- Carries one jaw of a parallel gripper; left and right are needed.
- Datum: the inner knuckle; x outward, y toward the tip.
- A crank and a link hold it at (0, 0) and (16, 0). At each, a brass bush 4.95 mm across and 3.4 mm long is clamped between plates above and below, and the finger turns on it.
- Jaw blocks above and below: 8 mm wide, from y = 26 to 54, centred on x = 0, with M3 screws at y = 31 and 49.
- The two jaws meet at x = -6, where the other finger's knuckle comes equally close.
- Loads at y = 40: about 11 N of grip sideways; 20 N up or down from a pupil's hand.
- 2,000 a year.

A flat plate does everything here, and if it is symmetrical through its thickness, the left finger is the right one turned over. It is laser-cut from 3 mm 6061, with both knuckle bores reamed to 5 mm in a jig. The 3 mm plate leaves 0.4 mm of end play on the clamped bushes.

The hand load decides the strength. Across the knuckles 16 mm of metal is left beside the bores: 20 × 40 / (16 × 3² / 6) = 33 MPa. At y = 22, where the finger has narrowed to the jaws' 8 mm, it is 30 MPa. Both are far below yield, and the grip adds little.

The rounded knuckles have a 5 mm radius, which leaves 2 mm between the two fingers when the jaws meet. From there the sides run straight to the narrow blade. The finger is anodised black after reaming: a coat of 10 µm narrows the bores by about 0.01 mm and leaves 0.04 mm of play on the bushes. It must not be hard anodised, since a coat of 50 µm would take up all the play.

CAD program (build123d, mm):

```python
"""Finger."""

from functools import cache
from build123d import *

M3_HOLE = 3.2
PLATE = 3
LINK_SPAN = 16
BORE = 5
BOSS_R = 5
JAW = (8, 28, 6)
JAW_Y = 40
JAW_SCREW_SPAN = 18
PAD_T = 2
PAD_INSET = 6
JAW_X = JAW[0] / 2 + PAD_T - PAD_INSET
FINGER_PIVOTS = [(0, 0), (LINK_SPAN, 0)]
JAW_HOLES = [(JAW_X, JAW_Y + way * JAW_SCREW_SPAN / 2) for way in (-1, 1)]


def finger_outline():
    inner, outer, root, tip = JAW_X - JAW[0] / 2, JAW_X + JAW[0] / 2, JAW_Y - JAW[1] / 2, JAW_Y + JAW[1] / 2
    with BuildSketch() as sketch:
        with BuildLine():
            heel = CenterArc(FINGER_PIVOTS[1], BOSS_R, -90, 130)
            knuckle = CenterArc(FINGER_PIVOTS[0], BOSS_R, 180, 90)
            Line(knuckle @ 1, heel @ 0)
            Polyline(heel @ 1, (outer, root - 4), (outer, tip), (inner, tip), (inner, root - 4), knuckle @ 0)
        make_face()
        fillet(sketch.vertices().group_by(Axis.Y)[-1], 1)
    return sketch.sketch


@cache
def make_finger():
    """The right finger, about its inner knuckle; the left one is the same, turned over."""
    shape = finger_outline()
    with BuildPart() as part:
        extrude(shape, PLATE / 2, both=True)
        with Locations(FINGER_PIVOTS):
            Hole(BORE / 2)
        with Locations(JAW_HOLES):
            Hole(M3_HOLE / 2)
    return part.part


result = make_finger()
```
